Where three 15 kV bus bars leave the switch's room of an outdoor lineup, they pass an opening of 980 × 306 mm in an earthed steel wall, and a barrier must close most of it, because the switch's supply side stays live while people work in the next room. The bars are 50.8 mm wide and 6.35 mm thick, lie flat and level 305 mm apart, with the middle one in the opening's centre; they carry 600 A each and are pushed through endwise after the barrier is in place, and nothing may come within 25 mm of them, nor earthed metal within 150 mm, as they must withstand impulses of 95 kV. The wall has four M6 threads at 1010 × 240 mm about the same centre, steel channels start 163 mm above it, the nights are damp, and 40 are needed a year.

Each bar gets its own slot, so the barrier closes round single phases. In steel, 600 A would then drive eddy currents round every slot and heat it. Worse, any metal sheet screwed to the wall would be earth 25 mm from a bar: at 3 kV/mm, that much air holds 75 kV at best, and an impulse of 95 kV would flash over. GPO-3 laminate doesn't conduct, and resists tracking when damp.

A slot measures 100.8 × 56.35 mm with corners of 25 mm: the bar's outline, moved out by 25 mm all round. The barrier thus never touches live copper, and no damp surface leads straight from a bar to the earthed wall. The room also lets a bar with a step in it be pushed through.

The sheet is 1040 × 322 mm. It laps the wall by 30 mm at each end, where the screws sit in 7 mm holes. Above and below it laps by only 8 mm; the channels begin 2 mm over its top edge.

It carries nothing but itself, and 6.35 mm is stiff enough for that. Routing suits 40 a year, as it needs no tool of its own.

The part in build123d (millimetres):

```python
"""Bus barrier."""

from build123d import *

PLATE = 6.35
BAR_W = 50.8
BAR_T = 6.35
POLE_PITCH = 305
BUS_BARRIER, BUS_BARRIER_BOLTS, BUS_AIR = (1040, 322), (1010, 240), 25  # closes the entrance bay, and stands clear of the bars


def corners(size, centre=(0, 0)):
    return [(centre[0] + i * size[0] / 2, centre[1] + j * size[1] / 2) for i in (-1, 1) for j in (-1, 1)]


with BuildPart() as barrier:
    with BuildSketch():
        RectangleRounded(*BUS_BARRIER, 6)
        with GridLocations(POLE_PITCH, 0, 3, 1):
            RectangleRounded(BAR_W + 2 * BUS_AIR, BAR_T + 2 * BUS_AIR, BUS_AIR, mode=Mode.SUBTRACT)
        with Locations(*corners(BUS_BARRIER_BOLTS)):
            Circle(3.5, mode=Mode.SUBTRACT)
    extrude(amount=PLATE)

result = barrier.part
```
